This link joins the shoulder and elbow of a small SCARA robot; 1,500 a year, indoors.

Datum: shoulder axis, x toward the elbow, z = 0 at the shoulder reducer's seat.

- Shoulder reducer from below: ring 110 mm, twelve M4 on 102, sealed on its face at 92 mm.
- Elbow reducer from above at x = 225, z = −1: ring 90 mm, twelve M3 on 84, sealed at 75 mm. Holes start 15° off x.
- Adapters of 108 mm turn in both mouths. Base top z = −38; outer arm's underside z = 32.
- A stop dog at each joint, toward the span, has three keys to radius 60: the middle one 20 mm wide (shoulder) or 16 (elbow), the outer ones 22 to 34 mm off centre. They lie below z = −22 and above z = 18.
- Stop blow 820 N m; drive peaks 127 and 72 N m.
- Mastering: 6 mm pin at x = 150, z = 29; bracket on a face at x = −60, two M3 at y ±10.5, z = −26.5.

Two deep reducer seats facing opposite ways, joined by a stiff hollow span, suit a gravity die casting in A356 with both sides milled. At 1,500 a year the die pays against milling from solid.

The mouths are bored to 112 mm, which clears the 108 mm adapters by 2 mm all round and leaves about 7 mm of wall in a hub 126 mm wide. Behind each mouth a 6 mm deep pilot centres the reducer's ring.

The span is open underneath, so that the lower die can form it, and a lid closes it. Its top is 7 mm thick. Two ribs, 4.5 mm at their tips and about 30 mm deep, stiffen it between the joints.

The dogs' key pockets face the span. At the elbow the wall there runs into the link's top. At the shoulder the far side has the flat for the mastering bracket, which leaves only 4 mm of wall, and the pockets would break through it.

The shoulder's M4 threads lie deep and close to the bore's wall. Twelve flutes of 13.5 mm let the chucks of drill and tap reach them. The elbow's smaller bolt circle needs none.

The part in build123d (millimetres):

```python
"""Inner link. The shoulder reducer's seat, the brief's z = 0, is at z = 213 here; x and y are reversed, so the elbow is at x = -225."""

import functools
import math
from build123d import *

L1 = 225
A1_RANGE = 132
A2_RANGE = 145
OVERRUN = 1
HUB_R = 63
PITCH = {3: 0.5, 4: 0.7, 5: 0.8}
LEAD_IN = 0.5
POINT = 140
STOCK, DRAFT, CAST_R = 1.5, 2, 2
DOWN = (Align.CENTER, Align.CENTER, Align.MAX)


def bolt_circle(count, d, start=0):
    return [polar(d / 2, start + 360 * k / count) for k in range(count)]


def polar(r, angle):
    return r * math.cos(math.radians(angle)), r * math.sin(math.radians(angle))


def both_sides(*points):
    return [(x, side * y) for x, y in points for side in (1, -1)]


NECK_R = 62.3
MASTER_R = 75
MASTER_FLAT = 60
SHOULDER = dict(d=110, ring_circle=102, screw=4, spline_d=85, spline_circle=77, pilot=68, flex=63, spline_h=12, h=34, hat_ring=92, sink=8.5,
                stop=A1_RANGE + OVERRUN, buffer=20, buffer_at=21, key=20, dog_seat=3, dog_thread=11.5, bore=62, recess=4)
ELBOW = dict(d=90, ring_circle=84, screw=3, spline_d=70, spline_circle=62, pilot=54, flex=51, spline_h=10, h=29, hat_ring=75, sink=3.5,
             stop=A2_RANGE + OVERRUN, buffer=14, buffer_at=15, key=16, dog_seat=2, dog_thread=10, bore=50, recess=0)
MOTOR_1_Z, MOTOR_2_Z = 161, 259
ADAPTER_H = 18
DOG_KEY_R = 60
DOG_CORNER = 2.1
SIDE_KEY = (22, 34)
LINK_HUB_Z, LINK_UNDER, LINK_TOP, LINK_ELBOW_Z, LINK_DRAFT = 176, 193, 238, 244, 1.5
LINK_TOP_R, LINK_UNDER_R, LINK_PARTING, LINK_BLEND = 13, 4, 3.5, (-5, 57.8, 3.5)
LINK_BROW, LINK_CHIN = ((10, LINK_TOP), (70, 226)), ((-232, LINK_UNDER), (-295, 211))
LINK_BORE_D, LINK_PILOT, LINK_CEILING, LINK_FLOOR, LINK_FLAT_Z, LINK_BOSS_Z = 112, 6, 231, 203, 197, 242
CHUCK_RELIEF_D = 13.5  # flutes in the shoulder's bore, which let the chucks of drill and tap down to the ring's threads
SHOULDER_FACE = MOTOR_1_Z + ADAPTER_H + SHOULDER["h"]
ELBOW_FACE = MOTOR_2_Z - ADAPTER_H - ELBOW["h"]
LID_X = (-210, -15)
LID_HALF = 57
LID_HUBS = (67, 59)
LID_Z = 196.5
LID_LEDGE = 4
LID_SCREWS, RIB_T, RIB_Y = both_sides((-56, 50), (-179, 50)), 4.5, 18
PIN_D = 6
PIN_IN = 5
BRACKET_H = 13
BRACKET_SCREW_Y = 10.5
BRACKET_1_Z = 180


class Drilled(BasePartObject):
    """A hole down from the place; with point, it ends in the drill's cone."""

    def __init__(self, d, deep, point=False):
        tip = d / 2 / math.tan(math.radians(POINT / 2)) * point
        corners = [(0, 0, 0), (d / 2, 0, 0), (d / 2, 0, -deep), (0, 0, -deep - tip)]
        super().__init__(Solid.revolve(Face(Wire.make_polygon(corners)), 360, Axis.Z), mode=Mode.SUBTRACT)


class Tapped(BasePartObject):
    """A blind thread down from the place, drilled three pitches deeper."""

    def __init__(self, size, deep):
        core, end = (size - PITCH[size]) / 2, -deep - 3 * PITCH[size]
        corners = [(0, 0), (size / 2, 0), (size / 2, -deep), (core, -deep), (core, end), (0, end - core / math.tan(math.radians(POINT / 2)))]
        super().__init__(Solid.revolve(Face(Wire.make_polygon([(r, 0, z) for r, z in corners])), 360, Axis.Z), mode=Mode.SUBTRACT)


class Drafted(BasePartObject):
    """A boss, rib or core with round ends from z0 to z1, of radius r at z1, and wider toward z0 by the draft."""

    def __init__(self, r, z0, z1, length=0, rounded=False, mode=Mode.ADD):
        wide = r + abs(z1 - z0) * math.tan(math.radians(DRAFT))
        if length:
            body = Solid.make_loft([loop(z, -length / 2, size, length / 2, size).wire() for z, size in ((z0, wide), (z1, r))], ruled=True)
        else:
            body = Solid.make_cone(wide, r, abs(z1 - z0), Plane((0, 0, z0), z_dir=(0, 0, z1 - z0)))
        if rounded:
            body = body.fillet(CAST_R, [edge for edge in body.edges() if abs(edge.center().Z - z1) < 0.01])
        super().__init__(body, mode=mode)


class Turned(BasePartObject):
    """A half section revolved about the upright through the place."""

    def __init__(self, half_section, mode=Mode.ADD):
        super().__init__(Solid.revolve(half_section.face(), 360, Axis.Z), mode=mode)


def section(*corners):
    """The half section of a round piece, from (diameter, z) corners."""
    with BuildSketch(Plane.XZ) as sketch:
        with BuildLine():
            Polyline([(d / 2, z) for d, z in corners], close=True)
        make_face()
    return sketch.sketch


def tube(bore, d, z0, z1):
    return section((bore, z0), (d, z0), (d, z1), (bore, z1))


def cove(r, blend, z, way=1):
    """The half section of a blend between a face at z and a hub of radius r that rises from it (1) or hangs from it (-1)."""
    with BuildSketch(Plane.XZ) as sketch:
        with BuildLine():
            wall, foot = (r, z + way * blend), (r + blend, z - way * 0.1)
            RadiusArc(wall, foot, -way * (blend + 0.1))
            Polyline(foot, (0, foot[1]), (0, wall[1]), wall)
        make_face()
    return sketch.sketch


def across(point):
    return Vector(point.X, -point.Y)


def loop(z, x0, r0, x1, r1):
    """The outline round two circles on the x axis."""
    lean = (r0 - r1) / (x1 - x0)
    normal = Vector(lean, math.sqrt(1 - lean**2))
    a, b = Vector(x0, 0) + normal * r0, Vector(x1, 0) + normal * r1
    with BuildSketch(Plane.XY.offset(z)) as sketch:
        with BuildLine():
            ThreePointArc(a, (x0 - r0, 0), across(a))
            Line(across(a), across(b))
            ThreePointArc(across(b), (x1 + r1, 0), b)
            Line(b, a)
        make_face()
    return sketch.sketch


def seat(d, z_mouth, z_floor):
    """A bore with a lead-in at its mouth."""
    lead = math.copysign(LEAD_IN, z_floor - z_mouth)
    return section((0, z_mouth), (d + 2 * LEAD_IN, z_mouth), (d, z_mouth + lead), (d, z_floor), (0, z_floor))


def facing_down(points, z):
    return [Pos(x, y, z) * Rot(180, 0, 0) for x, y in points]


def facing_rear(points, x):
    return [Pos(x, y, z) * Rot(0, 90, 0) * Rot(0, 0, 90) for y, z in points]


def link_slab():
    with BuildSketch(Plane.XY.offset(LINK_UNDER)) as sketch:
        with Locations((-L1 / 2, 0)):
            SlotCenterToCenter(L1, 2 * HUB_R + 0.2)
    return sketch.sketch


def under_link(lift=0):
    """The side view of all that lies under the link, which curves up at the elbow."""
    (x0, z0), (x1, z1) = LINK_CHIN
    with BuildSketch(Plane.XZ) as sketch:
        with BuildLine():
            TangentArc((x0, z0 + lift), (x1, z1 + lift), tangent=(-1, 0))
            Polyline((x1, z1 + lift), (x1 - 60, z1 + lift), (x1 - 60, 120), (130, 120), (130, z0 + lift), (x0, z0 + lift))
        make_face()
    return sketch.sketch


@functools.cache
def link_outside():
    brow, rear = LINK_BROW
    top = LINK_ELBOW_Z + STOCK
    with BuildPart() as flare:
        with Locations((-L1, 0)):
            Turned(section((0, 215), (176, 215), (176, 226), (150, 233), (132, 239), (126, 241.5), (123.5, top), (0, top)))
        extrude(link_slab(), amount=top - LINK_UNDER + 1, taper=LINK_DRAFT, mode=Mode.INTERSECT)
    with BuildPart() as outside:
        extrude(link_slab(), amount=LINK_TOP - LINK_UNDER, taper=LINK_DRAFT)
        with BuildSketch(Plane.XZ):
            with BuildLine():
                TangentArc(brow, rear, tangent=(1, 0))
                Polyline(rear, (rear[0], LINK_TOP + 5), (brow[0], LINK_TOP + 5), brow)
            make_face()
        extrude(amount=70, both=True, mode=Mode.SUBTRACT)
        extrude(under_link(), amount=70, both=True, mode=Mode.SUBTRACT)
        rim = [edge for edge in outside.edges() if abs((edge @ 0).X - (edge @ 1).X) > 5 or not -L1 - 50 < (edge @ 0.5).X < 50]
        under = [edge for edge in rim if edge.bounding_box().max.Z < 215]
        fillet([edge for edge in rim if edge.bounding_box().min.Z > 215], LINK_TOP_R)
        fillet(under, LINK_UNDER_R)
        add(flare.part)
        widest = LINK_UNDER + LINK_PARTING
        revolve(section((0, LINK_HUB_Z - STOCK), (2 * NECK_R, LINK_HUB_Z - STOCK), (2 * HUB_R + 0.3, widest), (2 * HUB_R - 2, widest + 7), (0, widest + 7)), Axis.Z)
        with Locations((LINK_BLEND[0], 0)):
            Turned(cove(*LINK_BLEND[1:], LINK_UNDER, -1))
        with Locations((MASTER_R - L1 - 5, 0)):
            Drafted(7, LINK_TOP - 2, LINK_BOSS_Z + STOCK, length=10)
        # The elbow's pocket
        with Locations((-L1, 0)):
            Drafted(LINK_BORE_D / 2 - STOCK - 0.8, top + 2, ELBOW_FACE + LINK_PILOT + STOCK, rounded=True, mode=Mode.SUBTRACT)
            Drafted(ELBOW["d"] / 2 - STOCK - 0.3, top, ELBOW_FACE + STOCK, rounded=True, mode=Mode.SUBTRACT)
            Drafted(ELBOW["hat_ring"] / 2 - 3.5, top, LINK_FLOOR, rounded=True, mode=Mode.SUBTRACT)
    return outside.part


def lid_outline(z, inset, corner):
    with BuildSketch(Plane.XY.offset(z)) as sketch:
        with Locations((sum(LID_X) / 2, 0)):
            Rectangle(LID_X[1] - LID_X[0] - 2 * (inset + corner), 2 * (LID_HALF - inset - corner))
        for x, r in zip((0, -L1), LID_HUBS):
            with Locations((x, 0)):
                Circle(r + inset + corner, mode=Mode.SUBTRACT)
        offset(amount=corner)
    return sketch.sketch


@functools.cache
def link_room():
    """What the lower die takes out: the shoulder's pocket, and the span round its two ribs"""
    with BuildPart() as room:
        extrude(lid_outline(LINK_UNDER - 1, LID_LEDGE, 4), amount=LINK_CEILING - LINK_UNDER + 1, taper=DRAFT)
        fillet(room.faces().sort_by(Axis.Z)[-1].edges(), 2)
        with Locations(both_sides((-L1 / 2, RIB_Y))):
            Drafted(RIB_T / 2, LINK_CEILING + 1, LID_Z + 4, length=L1 - 100, mode=Mode.SUBTRACT)
        with Locations(LID_SCREWS):
            Drafted(5.5, LINK_CEILING + 1, LINK_UNDER + 1, mode=Mode.SUBTRACT)
        Drafted(SHOULDER["d"] / 2 - STOCK - 1, LINK_HUB_Z - 4, SHOULDER_FACE - STOCK, rounded=True)
        Drafted(SHOULDER["hat_ring"] / 2 - 4, LINK_HUB_Z, LINK_CEILING - 3, rounded=True)
    return room.part


def ring_holes(unit):
    return bolt_circle(12, unit["ring_circle"], 15)


def dog_holes(unit):
    return both_sides(*ring_holes(unit)[:2])


def free_holes(unit):
    """The ring's holes that the stop dog leaves free."""
    return ring_holes(unit)[2:-2]


def side_keys(reach, play):
    """The stop dog's two outer keys, as far out as the given radius. Their flanks are parallel to the middle key's."""
    near, far = SIDE_KEY
    with BuildSketch() as sketch:
        with Locations(both_sides((DOG_KEY_R, (near + far) / 2))):
            Rectangle(40, far - near - play)
        Circle(reach, mode=Mode.INTERSECT)
        fillet(sketch.vertices(), DOG_CORNER)
    return sketch.sketch


def key_pockets(unit):
    """Where the stop dog is keyed into the link's wall, in the reducer's coordinates."""
    reach = DOG_KEY_R + 0.2
    with BuildSketch(Plane.XY.offset(unit["spline_h"] + 0.5)) as sketch:
        with Locations((reach - 6, 0)):
            RectangleRounded(12, unit["key"], DOG_CORNER)
        add(side_keys(reach, 0))
    return sketch.sketch


SHOULDER_RING, ELBOW_RING = Pos(0, 0, MOTOR_1_Z + ADAPTER_H) * Rot(0, 0, 180), Pos(-L1, 0, MOTOR_2_Z - ADAPTER_H) * Rot(180, 0, 0)


def ring_threads(ring, unit, deep):
    """The places and depths of the threads for a reducer's ring."""
    return [([ring * place for place in facing_down(holes, unit["h"])], depth) for holes, depth in ((free_holes(unit), deep), (dog_holes(unit), unit["dog_thread"]))]


SHOULDER_THREADS, ELBOW_THREADS = ring_threads(SHOULDER_RING, SHOULDER, 9.5), ring_threads(ELBOW_RING, ELBOW, 7)


def bracket_holes(z):
    return [(side * BRACKET_SCREW_Y, z + BRACKET_H / 2) for side in (1, -1)]


with BuildPart() as link:
    add(link_outside())
    add(link_room(), mode=Mode.SUBTRACT)
    # Shoulder: the reducer's ring is screwed on from below
    with Locations((0, 0, LINK_HUB_Z)):
        Drilled(140, 5)
    revolve(seat(LINK_BORE_D, LINK_HUB_Z, SHOULDER_FACE - LINK_PILOT), Axis.Z, mode=Mode.SUBTRACT)
    revolve(seat(SHOULDER["d"], SHOULDER_FACE - LINK_PILOT, SHOULDER_FACE), Axis.Z, mode=Mode.SUBTRACT)
    with Locations(facing_down(ring_holes(SHOULDER), LINK_HUB_Z)):
        Drilled(CHUCK_RELIEF_D, SHOULDER_FACE - LINK_PILOT - LINK_HUB_Z)
    # Elbow: the reducer's ring is screwed on from above
    with Locations((-L1, 0)):
        with Locations((0, 0, LINK_ELBOW_Z + 5)):
            Drilled(140, 5)
        Turned(seat(LINK_BORE_D, LINK_ELBOW_Z, ELBOW_FACE + LINK_PILOT), mode=Mode.SUBTRACT)
        Turned(seat(ELBOW["d"], ELBOW_FACE + LINK_PILOT, ELBOW_FACE), mode=Mode.SUBTRACT)
        Turned(tube(2 * HUB_R, 180, LINK_BOSS_Z, LINK_ELBOW_Z + 5), mode=Mode.SUBTRACT)
        with Locations((MASTER_R, 0, LINK_BOSS_Z)):
            Drilled(PIN_D, PIN_IN + 1, point=True)
    # Threads of both rings, and the pockets of the stop dogs' keys
    for ring, unit, threads in ((SHOULDER_RING, SHOULDER, SHOULDER_THREADS), (ELBOW_RING, ELBOW, ELBOW_THREADS)):
        for places, deep in threads:
            with Locations(places):
                Tapped(unit["screw"], deep)
        extrude(ring * key_pockets(unit), amount=-20, mode=Mode.SUBTRACT)
    # Seat of the lid
    extrude(lid_outline(LID_Z, -0.5, 5), amount=-5, mode=Mode.SUBTRACT)
    with Locations(facing_down(LID_SCREWS, LID_Z)):
        Tapped(3, 8)
    # Flat for the mastering bracket
    with Locations((MASTER_FLAT + 5, 0, LINK_FLAT_Z)):
        Box(10, 60, 30, align=DOWN, mode=Mode.SUBTRACT)
    with Locations(facing_rear(bracket_holes(BRACKET_1_Z), MASTER_FLAT)):
        Drilled(3, 6)

result = link.part
```
